- Housing of an oil damper that drops into a hollow piston rod and is turned by hand to set it. Datum: the rod's end face, up positive.
- Rod: bore 36 H8; the piston blocks it at -86.
- Pressure tube: 24 mm foot standing at -75, with a 12 mm stem going down through an O-ring 9.5 x 1.5 and a 1 mm circlip below.
- Metering sleeve: 27.06 mm, pressed in from -75 to -65, reaching up to -23. Oil must flow freely around it above the press fit.
- Gland: 27.95 mm from -6 to 1.8 with an O-ring 25 x 1.5, then 29.9 mm. A retainer and a 30 x 1.2 bore circlip (from 5.8) hold it.
- A lever's heel lands at +9 with 6.6 kN, on a strip 29.5 mm wide that lies 11 to 17 mm behind the axis.
- Set screw from the side at +4; fork 22 mm from the axis.
- 1,500 a year.

The body is a deep cup with a knob on top. It is turned from 42CrMo4 and nickel-plated against rust.

The barrel is 35.95 mm, a turning fit in the rod. The knob is 40 mm wide and 9 mm high. It leaves 2 mm to the fork, and its underside rests on the rod's end, so the heel's 6.6 kN goes straight into the rod. A diamond knurl gives fingers and set screw a grip.

Inside, 27 mm holds the sleeve over 10 mm. Above that the room opens to 28 mm, which leaves 0.47 mm all round the sleeve for returning oil and a 4 mm wall. The floor is 8 mm thick, with the stem's hole through it.

The mouth is stepped to 30 mm over the top 7.5 mm. The gland's O-ring therefore passes the circlip groove without touching it, then slides down a 20° cone into its bore. The stem's hole has the same lead-in.

CAD program (CadQuery, mm):

```python
"""Absorber body. z = 0 is its lower end, 83 mm below the rod's end face; Z points up."""

import math
import cadquery as cq


def tan(degrees):
    return math.tan(math.radians(degrees))


EDGE = 0.5  # broken edges and lead-ins
HOLDER_Z = 17
BASE_T = 10
KNOB_D, KNOB_H, KNURL_FROM = 40, 9, 1.5  # the diamond knurl is rolled on, and drawn plain
BODY_D, BODY_Z, BODY_FLOOR = 35.95, -56, 8
BODY_SEAT = HOLDER_Z + BASE_T - BODY_Z
BODY_L = BODY_SEAT + KNOB_H
MOUTH_D = 30
MOUTH_DEPTH = 7.5
OIL_ROOM_D = 28
GLAND_LEAD_D, STEM_LEAD_D, SEAL_LEAD = 29, 13.2, 20  # the O-rings' lead-ins: mouths and slope
BODY_CLIP_GROOVE = (31.4, BODY_L - 3.2, 1.3)
METER_D = 27
METER_SEAT = 10
STEM_D = 12


def half_section(points):
    return cq.Workplane("XZ").polyline([(d / 2, z) for d, z in points]).close()


def groove_section(groove, to_d):
    d, z, width = groove
    return half_section([(d, z), (to_d, z), (to_d, z + width), (d, z + width)])


BODY_OUTSIDE = [(BODY_D - 2, 0), (BODY_D, 1), (BODY_D, BODY_SEAT), (KNOB_D - 1, BODY_SEAT), (KNOB_D - 1, BODY_SEAT + KNURL_FROM - EDGE),
                (KNOB_D, BODY_SEAT + KNURL_FROM), (KNOB_D, BODY_L - EDGE), (KNOB_D - 2 * EDGE, BODY_L)]
BODY_INSIDE = [(MOUTH_D + 0.6, BODY_L), (MOUTH_D, BODY_L - 0.8), (MOUTH_D, BODY_L - MOUTH_DEPTH), (GLAND_LEAD_D, BODY_L - MOUTH_DEPTH),
               (OIL_ROOM_D, BODY_L - MOUTH_DEPTH - (GLAND_LEAD_D - OIL_ROOM_D) / 2 / tan(SEAL_LEAD)),
               (OIL_ROOM_D, BODY_FLOOR + METER_SEAT + 2), (METER_D, BODY_FLOOR + METER_SEAT), (METER_D, BODY_FLOOR)]
STEM_LEAD = [(STEM_LEAD_D, BODY_FLOOR), (STEM_D, BODY_FLOOR - (STEM_LEAD_D - STEM_D) / 2 / tan(SEAL_LEAD))]

body = half_section([(STEM_D, 0), *BODY_OUTSIDE, *BODY_INSIDE, *STEM_LEAD]).revolve(360, (0, 0, 0), (0, 1, 0))
body = body.cut(groove_section(BODY_CLIP_GROOVE, OIL_ROOM_D).revolve(360, (0, 0, 0), (0, 1, 0)))

result = body
```
